Water running down inside a car door must not enter the joint between a motor's steel can and its plastic gear housing.

- When the screws are tight, hard stops leave 4.5 mm between the can's flange and the housing's face.
- Can mouth: oval, 35 mm over its round sides and 26 over its flats, with a 3 mm radius into the flange.
- The housing's opening is about the same oval.
- A PBT-GF30 brush carrier sits in both openings, 34.8 × 25.8 mm. Its rim, 1 mm proud and 2.8 thick, lies in the middle of the gap. On one side a 14 × 2.8 mm arm leads out through the joint.
- Screw posts stand 20.3 mm from the axis at their nearest.
- The seal should also press the carrier lightly toward the housing.
- −40 to 80 °C. Assembly is blind, along the axis. 200,000 a year.

A loose gasket could not close round the arm and might be pinched in a blind assembly. This seal is therefore a second shot of TPE on the finished carrier. It buries the rim, which anchors it, and wraps the arm without a joint.

Its outline is an oval, 40 × 33 mm, which passes the screw posts by 0.3 mm. Free, it is 5.3 mm wide at its outer edge: 0.5 proud on the can's side and 0.3 on the housing's, where only a ridge 0.8 mm wide along that edge stands proud. The rest of that side is flush with the housing's face. Closing the gap to 4.5 squeezes the seal 15% at its outer edge, and about 30% where that edge crosses the arm, which does not give.

A bead, 1.4 mm wide, reaches 1.1 mm into the can's mouth, close round the carrier. It wedges into the radius of the can's mouth, where a flat face alone would touch nothing. The outer wall drafts both ways from mid-width, so it leaves the mould cleanly.

The ridge is what lets the seal press the carrier toward the housing. The can's radius falls away under the seal: on the round sides, squeeze times width comes to about 0.5 mm² on the can's side, bead included. A housing's side that stood 0.3 proud over its whole width would push back with 0.3 × 2.5 = 0.75 mm², and press the carrier toward the can. The ridge has only 0.3 × 0.8 = 0.24 mm², so the can's side pushes harder.

The model, in CadQuery:

```python
"""Flange seal. Moulded on the carrier's rim, and drawn at its free width."""

from math import sqrt
import cadquery as cq

DRAFT = 0.6
PLAY = 0.1
SHEET = 1.52
CAN_R = 19
CAN_FLAT = 14.5
SCREW_U = 21.5
BAND, ARM_W, NECK_T = 4.5, 14, 2.8
MID = BAND / 2
CARRIER_R, CARRIER_FLAT = CAN_R - SHEET - PLAY, CAN_FLAT - SHEET - PLAY
SEAL_R, SEAL_FLAT, SEAL_SQUEEZE = 20, 16.5, (0.5, 0.3)
BEAD_W, BEAD_H = 1.4, 1.1  # wedges into the radius of the can's mouth
RIDGE_W = 0.8  # all that stands proud on the housing's side, so that the can's side pushes harder
SPIGOT = 4.5
DECK = 12
DECK_T = 2
DECK_TOP = DECK + DECK_T


def oval(z, r, flat, corner=1.7):
    """The motor's section: a circle with two flats."""
    x = sqrt((r - corner) ** 2 - (flat - corner) ** 2)
    u, v = x * r / (r - corner), (flat - corner) * r / (r - corner)
    return (
        cq.Workplane("XY", origin=(0, 0, z))
        .moveTo(-x, flat)
        .lineTo(x, flat)
        .tangentArcPoint((u, v), relative=False)
        .tangentArcPoint((u, -v), relative=False)
        .tangentArcPoint((x, -flat), relative=False)
        .lineTo(-x, -flat)
        .tangentArcPoint((-u, -v), relative=False)
        .tangentArcPoint((-u, v), relative=False)
        .tangentArcPoint((-x, flat), relative=False)
        .close()
    )


def drafted(section, parting, bottom, top):
    """An oval that lies on the parting and narrows from it, down to bottom and up to top."""
    lower = oval(parting, *section).extrude(bottom - parting, taper=DRAFT)
    upper = oval(parting, *section).extrude(top - parting, taper=DRAFT)
    return lower.union(upper)


def carrier_outside():
    body = drafted((CARRIER_R, CARRIER_FLAT), MID, -SPIGOT, DECK_TOP)
    # the rim that the seal grips, and the arm's neck
    rim = oval(MID, CARRIER_R + 1, CARRIER_FLAT + 1, 2.7).extrude(NECK_T / 2, both=True)
    neck = (
        cq.Workplane("XY", origin=(0, 0, MID))
        .center(-SCREW_U / 2, 0)
        .rect(SCREW_U, ARM_W)
        .extrude(NECK_T / 2, both=True)
    )
    return body.union(rim).union(neck)


bead = oval(0, CARRIER_R + BEAD_W, CARRIER_FLAT + BEAD_W, 1.7 + BEAD_W).extrude(-BEAD_H)
# inside the ridge, the seal is flush with the housing's face
relief = oval(BAND, SEAL_R - RIDGE_W, SEAL_FLAT - RIDGE_W, 4 - RIDGE_W).extrude(2 * SEAL_SQUEEZE[1])

result = (
    drafted((SEAL_R, SEAL_FLAT, 4), MID, -SEAL_SQUEEZE[0], BAND + SEAL_SQUEEZE[1])
    .union(bead)
    .cut(carrier_outside())
    .cut(relief)
)
```
